Guns and grippers bolt to this piece, the last one on our spraying robot. The tool side follows ISO 9409-1-125-6-M10: a 160 mm face, an 80 mm H7 pilot, six M10 threads on 125 mm and a 10 mm dowel hole.

On the other side is a reducer's output, 128 mm across, with an 80 mm pilot 5 mm high, twelve M8 threads on 100 mm and one 8 mm dowel on the same circle. A grease plug sits in the end of the pilot, and its head stands 3 mm proud. The reducer's case, 180 mm across, stands still 2 mm behind that face, with a seal in the gap. Fine metal dust is sprayed at it all day.

The load is 100 kg, centred 200 mm ahead, and the drive twists with up to 1,375 N m. Nothing may stand proud of the tool face. Buyers bolt tools on and off often. Plan on 400 a year.

Tools come and go, so the threads wear first. That rules out aluminium. I turn the flange from 42CrMo4 and zinc plate it. It is 18 mm thick, which gives M10 screws a full thread right through.

One 80 mm bore runs through and serves both sides: the reducer's pilot fills the first 5 mm, its grease plug's head takes 3 mm more, and the tool's pilot has the rest, so it must be shorter than 10 mm. Tool and drive then share one centre.

Twelve M8 screws hold the flange, their heads sunk 9 mm deep, below the face. At 24 kN each they grip 0.12 × 12 × 24 × 0.05 = 1.7 kN m, above the 1,375 N m peak, so the dowel only has to set the angle. It sits in a slot that points at the centre, so it cannot fight the pilot.

Behind the 160 mm face, a rim 9 mm thick widens to 188 mm. It overlaps the case by 4 mm all round and keeps spray from the front off the gap and its seal, as long as the tool fills or covers the six M10 threads and the 10 mm dowel hole. These run right through and open into the gap, 3.5 mm past the reducer's edge. No tool screw may reach in more than 18 mm: a longer one strikes the reducer and leaves the tool loose.

The model, in CadQuery:

```python
"""Tool flange."""

import cadquery as cq

LEAD_IN = 0.5
DOWEL = (8, 20)
DOWEL_TRAVEL, DOWEL_HEADROOM = 1, 0.5  # in its slot a dowel has this much room each way, and over its end
CARRIER_CIRCLE, CARRIER_SCREWS = 100, 12
CARRIER_CLEAR = 9  # ISO 273, medium
TOOL_T = 18
TOOL_RIM, TOOL_FACE_D, TOOL_PILOT = 188, 160, 80  # ISO 9409-1-125-6-M10: face 160 h8, pilot 80 H7
TOOL_CIRCLE = 125
RIM_T = 9
RIM_LEAD_IN = 1

rim, face, pilot = TOOL_RIM / 2, TOOL_FACE_D / 2, TOOL_PILOT / 2

# The line of (radius, level), with every free corner chamfered
TOOL_FLANGE = [
    (rim - RIM_LEAD_IN, 0),
    (rim, RIM_LEAD_IN),
    (rim, RIM_T - RIM_LEAD_IN),
    (rim - RIM_LEAD_IN, RIM_T),
    (face, RIM_T),
    (face, TOOL_T - RIM_LEAD_IN),
    (face - RIM_LEAD_IN, TOOL_T),
    (pilot + LEAD_IN, TOOL_T),
    (pilot, TOOL_T - LEAD_IN),
    (pilot, LEAD_IN),
    (pilot + LEAD_IN, 0),
]

flange = cq.Workplane("XZ").polyline(TOOL_FLANGE).close().revolve(360, (0, 0), (0, 1))

# Tool threads and dowel
flange = (
    flange.copyWorkplane(cq.Workplane("XY", origin=(0, 0, TOOL_T)))
    .polarArray(TOOL_CIRCLE / 2, 30, 360, 6)
    .hole(10)
    .copyWorkplane(cq.Workplane("XY", origin=(0, 0, TOOL_T)))
    .pushPoints([(TOOL_CIRCLE / 2, 0)])
    .hole(10)
)

# Slot for the clocking dowel, pointing at the pilot
flange = (
    flange.copyWorkplane(cq.Workplane("XY"))
    .pushPoints([(-CARRIER_CIRCLE / 2, 0)])
    .slot2D(2 * DOWEL_TRAVEL + DOWEL[0], DOWEL[0])
    .cutBlind(DOWEL[1] / 2 + DOWEL_HEADROOM)
)

# Counterbored holes for the screws into the reducer's carrier
flange = (
    flange.copyWorkplane(cq.Workplane("XY", origin=(0, 0, TOOL_T)))
    .polarArray(CARRIER_CIRCLE / 2, 180 / CARRIER_SCREWS, 360, CARRIER_SCREWS)
    .cboreHole(CARRIER_CLEAR, 14, 9)
)

result = flange
```
